For a thin radio remote we need the front plate, with its four keys: up, stop, down and pair. Origin: middle of the remote's back; y runs along it, up being positive, z toward the user; mm.

The rear half has an opening of 42.6 x 126.6, corners 5.05, with a ledge at z 7.6 and its rim at z 9. Its screw bosses end at z 3, at (±17, ±40); tapping screws 1.7 x 5 come through them and reach z 6.6.

The board's top is at z 3.1, and the face must hold it down. Two pegs of the rear half, 2 across at (10, 52) and (-10, -26), locate it and end at z 3. Switches stand at x 0, y 20.55, 6.85, -6.85 and -20.55. Their plungers end at z 7.4, move 0.25 and need 1.6 N. A key should take no more than about 6 N. A coin cell, 20 across, is centred at y -51.3. Its clip is 21 wide and reaches z 7.2. The cell can slide toward the keys and must be kept from doing so.

50,000 remotes a year, indoors.

Separate keys would need guides and more assembly, so the keys are part of the plate. It is 1.4 mm of moulded ABS. Five slits, 35.5 mm long, leave four strips about 13 mm wide that are held at both ends.

At full thickness such a strip would be too stiff, so it is thinned to 0.9 mm from behind. Its stiffness is then at most 192EI/L³, about 7.5 N/mm; the rails beside the slits, 3.2 mm wide, twist a little and make it softer. The stroke is 0.3 mm of gap and 0.25 mm of switch travel, which takes up to about 4 N, plus 1.6 N for the switch. At 1.4 mm the bending force could be almost four times as high. A small nub under each strip meets the plunger.

Four bosses reach down to the rear half's and take the screws. A fifth presses on the board, and so does a rib across it at y -40.3. The rib also stands in the cell's way. Up, stop and down are engraved by 0.15 mm.

The part in FreeCAD (millimetres):

```python
"""Remote face. Five slits part four keys, which are thinned so that they give."""

import math

import FreeCAD as App
import Part
from FreeCAD import Vector

SIDES = (-1, 1)
RIB_DRAFT = 0.5
REMOTE_W, REMOTE_L, REMOTE_T, REMOTE_CORNER, REMOTE_RIM = 44.5, 128.5, 9, 6, 0.95
SLIT_PITCH, SLIT_L, SLIT_W = 13.7, 35.5, 0.7
REMOTE_KEYS = [SLIT_PITCH * (1.5 - k) for k in range(4)]  # up, stop, down, pair
MARK_W, MARK_LINE = 4, 0.7
KEY_RELIEF = 0.2  # the seam is wider beside the keys
FACE_T = 1.4
FLEX_T = 0.9
FACE_GAP = 0.12
NUB_GAP = 0.3
REMOTE_SCREWS = [(s * 17, t * 40) for t in SIDES for s in SIDES]
REMOTE_BOSS = 3.6
REMOTE_BOSS_Z = 3
REMOTE_PILOT = 1.35
REMOTE_BOARD_Z = 2.1
REMOTE_BOARD_T = 1
REMOTE_TACT = 4.3
REMOTE_PEGS = [(10, 52), (-10, -26)]
CELL_Y = -51.3
CELL_D = 20
CLIP_W = 21


def box(x, y, z):
    """A plain box over the spans x, y and z."""
    return Part.makeBox(x[1] - x[0], y[1] - y[0], z[1] - z[0], Vector(x[0], y[0], z[0]))


def block(x, y, z, draft=RIB_DRAFT):
    """A rib over the spans x, y and z, which narrows from z[0] toward z[1]."""
    wires = []
    for level, inset in ((z[0], 0), (z[1], abs(z[1] - z[0]) * math.tan(math.radians(draft)))):
        x0, x1 = x[0] + inset, x[1] - inset
        y0, y1 = y[0] + inset, y[1] - inset
        corners = [(x0, y0), (x1, y0), (x1, y1), (x0, y1), (x0, y0)]
        wires.append(Part.makePolygon([Vector(px, py, level) for px, py in corners]))
    return Part.makeLoft(wires, True, True)


def posts(places, d, z, draft=RIB_DRAFT):
    """Bosses, pins or holes of diameter d at z[0], which narrow toward z[1]."""
    height = abs(z[1] - z[0])
    end = d / 2 - height * math.tan(math.radians(draft))
    way = Vector(0, 0, 1 if z[1] > z[0] else -1)
    return [Part.makeCone(d / 2, end, height, Vector(x, y, z[0]), way) for x, y in places]


def across(half, middle=0):
    return middle - half, middle + half


REMOTE_FACE_Z, REMOTE_BOARD_TOP = REMOTE_T - FACE_T, REMOTE_BOARD_Z + REMOTE_BOARD_T
THROUGH = (REMOTE_FACE_Z, REMOTE_T)

inset = REMOTE_RIM + FACE_GAP
face = box(across(REMOTE_W / 2 - inset), across(REMOTE_L / 2 - inset), THROUGH)
face = face.makeFillet(REMOTE_CORNER - inset, [e for e in face.Edges if e.BoundBox.ZLength > FACE_T / 2])
face = face.makeChamfer(0.3, [e for e in face.Edges if e.CenterOfMass.z > REMOTE_T - 0.01])

cuts = [box(across(SLIT_L / 2), across(2 * SLIT_PITCH), (REMOTE_FACE_Z, REMOTE_T - FLEX_T))]
for k in range(-2, 3):
    cuts.append(box(across(SLIT_L / 2), across(SLIT_W / 2, k * SLIT_PITCH), THROUGH))
for s in SIDES:
    cuts.append(box(across(inset + KEY_RELIEF, s * REMOTE_W / 2), across(2 * SLIT_PITCH), THROUGH))

# up, stop and down, engraved
w, t = MARK_W / 2, MARK_LINE
middle = (t + 0.2) / 2
points = [(-w, -t), (0, t), (w, -t), (w, 0.2), (0, 2 * t + 0.2), (-w, 0.2), (-w, -t)]
arrow = Part.Face(Part.makePolygon([Vector(x, y - middle, REMOTE_T) for x, y in points]))
arrow = arrow.extrude(Vector(0, 0, -0.15))
for y, way in ((REMOTE_KEYS[0], 0), (REMOTE_KEYS[2], 180)):
    cuts.append(arrow.rotated(Vector(0, 0, 0), Vector(0, 0, 1), way).translated(Vector(0, y, 0)))
cuts.append(box(across(MARK_W / 2), across(MARK_LINE / 2, REMOTE_KEYS[1]), (REMOTE_T - 0.15, REMOTE_T)))

for tool in cuts:
    face = face.cut(tool)
face = face.removeSplitter()

nub_z = REMOTE_BOARD_TOP + REMOTE_TACT + NUB_GAP
ribs = [Part.makeCylinder(2.5 / 2, REMOTE_T - FLEX_T - nub_z, Vector(0, y, nub_z)) for y in REMOTE_KEYS]
ribs += posts(REMOTE_SCREWS, REMOTE_BOSS + 0.1, (REMOTE_FACE_Z, REMOTE_BOSS_Z))
ribs += posts(REMOTE_PEGS[:1], REMOTE_BOSS, (REMOTE_FACE_Z, REMOTE_BOARD_TOP))  # holds the board down
ribs.append(block(across(CLIP_W / 2), across(0.5, CELL_Y + CELL_D / 2 + 1), (REMOTE_FACE_Z, REMOTE_BOARD_TOP)))  # so does a rib, which keeps the cell in its clip
face = face.multiFuse(ribs).removeSplitter()

for pilot in posts(REMOTE_SCREWS + REMOTE_PEGS[:1], REMOTE_PILOT, (REMOTE_BOSS_Z, REMOTE_FACE_Z - 0.1)):
    face = face.cut(pilot)

result = face
Part.show(result)
```
